A floating carriage shares one cord's pull between two tendon pulleys in a prosthetic hand, and this is the rear of its two side plates, ten a year. From the middle of the line between the pulley axles: the 3 mm axles sit at ±23.75 mm, a 3 mm pivot pin at 0, and two spacers with M3 bores at ±7.5 mm, 4.2 mm toward the wrist. A 3 mm cross pin with a 7 mm head and a 7 mm washer hangs 17.9 mm below the pivot and swings 25 degrees each way through the plate; it must never slip out. The cord holds up to 250 N, half of it on each plate, and the carriage moves freely, 21 mm toward the wrist, in a cavity 80 mm wide that has narrowed to 62 mm where the plate's lower edge ends its stroke.

A flat outline with a few holes is quickest laser cut from sheet, with the axle and pivot holes reamed so that the pins stand square. It is 2 mm of 7075 aluminium, anodised.

The plate is a beam with 125 N in its middle and its supports 47.5 mm apart: 125 x 47.5 / 4 = 1480 N mm. Above the slot it is 18.3 mm high, so the nominal stress stays under 20 MPa even with the pivot hole in it. On that hole the pin presses with 125 / (3 x 2) = 21 MPa.

The cross pin needs 7.6 mm of swing each way. Its slot, far longer than that at 51 mm, is 3.2 mm high at the ends and 6.3 mm in the middle, less than the 7 mm head and washer, so the pin stays captive. Below the slot 2.9 mm of plate remains at the narrowest point. The outline is 60 x 27.5 mm, and its corners have a radius of 7 mm, so they don't catch on the cavity's walls.

The model, in CadQuery:

```python
"""Rear plate. Its origin is midway between the axles, and y points away from the wrist; the constants in _Z are heights above the hand's wrist face."""

import math
import cadquery as cq

CLEARANCE = {2: 2.2, 2.5: 2.7, 3: 3.2}  # ISO 273 fine
BODY_WIDTH, BODY_LOW_Z, BODY_HIGH_Z, BODY_ROUND = 60, 87, 114.5, 7
BODY_PLATE = 2
SLOT_WIDTH, SLOT_TOP_Z, SLOT_LOW_Z, SLOT_RADIUS = 51, 96.2, 89.9, 106
BODY_SCREW_X, BODY_SCREW_Z = 7.5, 105.3  # the M3 screws through the spacers
PULLEY_X = 23.75
PULLEY_Z = 109.5
AXLE_D = 3

end_low = SLOT_LOW_Z + SLOT_RADIUS - math.sqrt(SLOT_RADIUS**2 - (SLOT_WIDTH / 2) ** 2) - PULLEY_Z
left, right = -SLOT_WIDTH / 2, SLOT_WIDTH / 2

plate = (
    cq.Workplane("XY")
    .center(0, (BODY_LOW_Z + BODY_HIGH_Z) / 2 - PULLEY_Z)
    .rect(BODY_WIDTH, BODY_HIGH_Z - BODY_LOW_Z)
    .extrude(BODY_PLATE)
    .edges("|Z")
    .fillet(BODY_ROUND)
)

slot = (
    cq.Workplane("XY")
    .moveTo(left, end_low)
    .threePointArc((0, SLOT_LOW_Z - PULLEY_Z), (right, end_low))
    .lineTo(right, SLOT_TOP_Z - PULLEY_Z)
    .lineTo(left, SLOT_TOP_Z - PULLEY_Z)
    .close()
    .extrude(BODY_PLATE)
)

result = (
    plate.cut(slot)
    .faces(">Z")
    .workplane(origin=(0, 0, 0))
    .pushPoints([(-PULLEY_X, 0), (0, 0), (PULLEY_X, 0)])
    .hole(AXLE_D)
    .faces(">Z")
    .workplane(origin=(0, 0, 0))
    .pushPoints([(-BODY_SCREW_X, BODY_SCREW_Z - PULLEY_Z), (BODY_SCREW_X, BODY_SCREW_Z - PULLEY_Z)])
    .hole(CLEARANCE[3])
)
```
